On the hollow shaft of a motorised camera joint, this part clamps the rear bearing and carries the encoder's magnet. Take the bearing's rear face as zero. The bearing's inner ring is 20 to 23.8 mm across there, and the outer ring must not be touched. A wave spring, 26.4 to 31.6 mm across, lies on the outer ring and is 1.4 mm high once the end shield is on. The shaft has an M20 x 1 thread from 0.5 to 7 mm, with a 0.8 mm chamfer at its end. The joint's end shield is fitted afterwards and passes over with a 28 mm bore. The magnet, a ring of 23 x 29 x 6 mm, goes on last and has to sit from 4.5 to 10.5 mm. In a hard landing the shaft pulls with up to 900 N. It must not work loose, since the encoder would lose its zero. We need 180 a year.

Every face but the spanner flats is round or square to the axis, so the piece is turned and threaded in one go, with two flats milled after. Aluminium 6061 leaves the magnet's field alone.

The nose is 23.5 mm across, so it presses on the inner ring only, and 2 mm long, which keeps the collar 0.6 mm clear of the fitted spring. Next comes a collar of 27 mm, which still passes the shield's 28 mm bore, with flats 24 mm apart for a thin spanner. The collar ends at 4.5 mm and is the magnet's shoulder. Behind it a 22.95 mm seat, 6 mm long, takes the magnet with 0.05 mm for adhesive. The magnet is wider than the shield's bore, which is why it needs a seat open to the rear.

About 5.7 mm of thread is engaged. At 900 N its shear stress is near 5 MPa, so strength is no concern; threadlocker keeps the nut, and the encoder's zero, in place.

CAD program (CadQuery, mm):

```python
"""Shaft nut. The bearing's rear face is at z = 36, and +z points to the rear."""

import cadquery as cq

JOINT_D = 80
HEAD_TOP = 58
BEARING_BORE = 20
SHOULDER_D = 23.5
NUT_D = 27
NUT_FLATS = 24
NUT_Z = (36, 38, 40.5, 46.5)
MAGNET_BORE = 23


def half_section(points):
    """The profile of a round piece, from diameters and heights."""
    return cq.Workplane("XZ").polyline([(d / 2, z) for d, z in points]).close()


NUT_OUTSIDE = [(MAGNET_BORE - 0.05, NUT_Z[3]), (MAGNET_BORE - 0.05, NUT_Z[2]), (NUT_D, NUT_Z[2]), (NUT_D, NUT_Z[1]), (SHOULDER_D, NUT_Z[1]),
               (SHOULDER_D, NUT_Z[0])]

nut = (
    half_section(NUT_OUTSIDE + [(BEARING_BORE, NUT_Z[0]), (BEARING_BORE, NUT_Z[3])])
    .revolve(360, (0, 0, 0), (0, 1, 0))
    .intersect(cq.Workplane("XY").rect(JOINT_D, NUT_FLATS).extrude(HEAD_TOP))
)

result = nut
```
